Two joints of a robot arm have a hard stop beyond their software limits: a round buffer, screwed to a flat face by one M10 cap screw with a 16 mm head, that runs against a fixed post. This part is the buffer's core. A polyurethane sleeve of 19.5 mm bore and 26 mm outside is stretched over it. The posts begin 5 mm from the mounting face at one joint and 7 mm at the other. The worst case is at the second post. The buffer sits 115 mm from that joint's axis, but the post's flat face pushes along a line that passes the axis at only 85 mm once the sleeve is squashed. The joint's 1,225 N m then gives 14.4 kN sideways; after a full-speed crash the buffer may be replaced. 120 are needed a year.

The core must keep the side load from bending the bare screw, and must reach well past the start of each post. A plain C45 bush does it: 20 mm outside, 10.5 mm bore, 18 mm long. The length gives 13 mm of contact at one post and 11 mm at the other.

At the second post the load acts about 12.5 mm from the face. If the bush took it alone, 14,400 N x 12.5 mm / 726 mm³ = 248 MPa, which C45 bears: as normalised bar it yields at about 305 MPa. The 20 mm outside also covers the screw's 16 mm head seat and stretches the sleeve by 0.5 mm, so it stays on.

It is turned and drilled from bar and parted off. Both outer edges have a 0.5 mm chamfer, to lead the sleeve on. Blackening is enough against rust under the rubber.

CAD program (FreeCAD, mm):

```python
"""Stop bush."""

import FreeCAD as App
import Part
from FreeCAD import Vector

LEAD = 0.5  # lead-in chamfer of both outer edges

BUSH_D = 20
BUSH_H = 18
BORE_D = 10.5

bush = Part.makeCylinder(BUSH_D / 2, BUSH_H)
bush = bush.makeChamfer(LEAD, [e for e in bush.Edges if isinstance(e.Curve, Part.Circle)])
bush = bush.cut(Part.makeCylinder(BORE_D / 2, BUSH_H + 2, Vector(0, 0, -1)))

result = bush
Part.show(result)
```
